A gear motor drives a worm in a separate housing. This part joins the two in line. Datum: the housing's end face at z 0, motor towards −z.
- Housing: Ø9 bore on the axis, with two M1.6 threads 7.5 mm from the axis, opposite each other.
- In that bore the worm's bearing starts 0.5 mm below the face. This part must hold its outer ring, against a thrust of up to 250 N, without touching the inner ring (up to Ø5.7).
- Gearhead: Ø10, 13.3 mm long, with two M1.6 threads 2.5 mm deep in its front face, 3.7 mm from the axis. Torque 0.17 N m. Its Ø3 shaft passes through to the worm.
- The motor behind it is Ø13 and must stay clear.
- The screws into the housing are driven from the motor's side.
- 100 a year.

Worm and gearhead have to share one axis, so the surfaces that line them up are turned: a Ø8.96 pilot for the housing and a Ø10.05 bore for the gearhead. The material is 7075-T6.

The pilot is 0.5 mm high and touches the bearing's outer ring. A Ø7.4 recess keeps it off the inner one. The thrust then goes through two lugs, 1.5 mm thick, to the housing's screws, 125 N each. The lugs are milled and stand outside the Ø11.6 body, where a driver passes beside it.

The floor is 2.2 mm thick. An M1.6 × 4 screw so reaches 1.8 mm into the gearhead's threads. These screws are countersunk, to stay clear of the bearing, and lie square to the lugs. At 0.17 N m each carries 170/7.4 = 23 N sideways.

The body is 10 mm long, holds 7.8 mm of the gearhead and ends well before the motor. Its open end has a 3.2 mm slot across it.

CAD program (build123d, mm):

```python
"""Motor sleeve."""

from build123d import *

BEARING = (4, 9, 2.5)  # bore, outside, width
SLEEVE_D, SLEEVE_L, SLEEVE_WALL, SLEEVE_PILOT, SLEEVE_RECESS, SLEEVE_HOLE = 11.6, 10, 2.2, 0.5, 7.4, 3.2
SLEEVE_SLOT = (3.2, 4.5)
LUG_R = 7.5
LUG_W = 3.2
LUG_H = 1.5
GEARHEAD_D = 10
FACE_SCREW_R = 3.7
CLEAR = {1.6: 1.8, 2: 2.2, 2.5: 2.7}
SINK = {1.6: 3.6, 2: 4.55}  # for DIN 965 and ISO 10642


def outline(points):
    """A face through corners (x, y) or (x, y, radius)."""
    with BuildSketch() as sketch:
        with BuildLine():
            Polyline(*[p[:2] for p in points], close=True)
        make_face()
        for x, y, *radius in points:
            if radius and radius[0]:
                fillet(sketch.vertices().sort_by_distance((x, y, 0))[0], radius[0])
    face = sketch.sketch.face()
    return face if face.normal_at().Z > 0 else -face


def turned(profile):
    """A solid of revolution about Z through (radius, z) or (radius, z, corner radius)."""
    face = outline(profile)
    with BuildPart() as part:
        with BuildSketch(Plane.XZ):
            add(face)
        revolve(axis=Axis.Z)
    return part.part


def countersunk(d, depth):
    return turned([(0, 0), (SINK[d] / 2, 0), (CLEAR[d] / 2, (CLEAR[d] - SINK[d]) / 2), (CLEAR[d] / 2, -depth), (0, -depth)])


STAND = (Align.CENTER, Align.CENTER, Align.MIN)


def sleeve_profile():
    bore, pilot = GEARHEAD_D / 2 + 0.025, BEARING[1] / 2 - 0.02
    return [(SLEEVE_HOLE / 2, 0), (SLEEVE_RECESS / 2, 0), (SLEEVE_RECESS / 2, SLEEVE_PILOT), (pilot, SLEEVE_PILOT), (pilot, 0), (SLEEVE_D / 2, 0), (SLEEVE_D / 2, -SLEEVE_L),
            (bore + 0.3, -SLEEVE_L), (bore, 0.3 - SLEEVE_L), (bore, -SLEEVE_WALL), (SLEEVE_HOLE / 2, -SLEEVE_WALL)]


with BuildPart() as part:
    add(turned(sleeve_profile()))
    with BuildSketch(Plane.XY.offset(-LUG_H)):
        SlotCenterToCenter(2 * LUG_R, LUG_W)
        Circle(SLEEVE_D / 2 - 0.5, mode=Mode.SUBTRACT)
        with GridLocations(2 * LUG_R, 1, 2, 1):
            Circle(CLEAR[1.6] / 2, mode=Mode.SUBTRACT)
    extrude(amount=LUG_H)
    for side in (1, -1):
        add(Pos(0, side * FACE_SCREW_R) * countersunk(1.6, SLEEVE_WALL), mode=Mode.SUBTRACT)
        add(Pos(0, side * FACE_SCREW_R) * Solid.make_cone(SINK[1.6] / 2, SINK[1.6] / 2 + 0.8, 0.8), mode=Mode.SUBTRACT)
    with Locations((0, 0, -SLEEVE_L)):
        Box(SLEEVE_SLOT[0], SLEEVE_D + 1, SLEEVE_SLOT[1], align=STAND, mode=Mode.SUBTRACT)

result = part.part
```
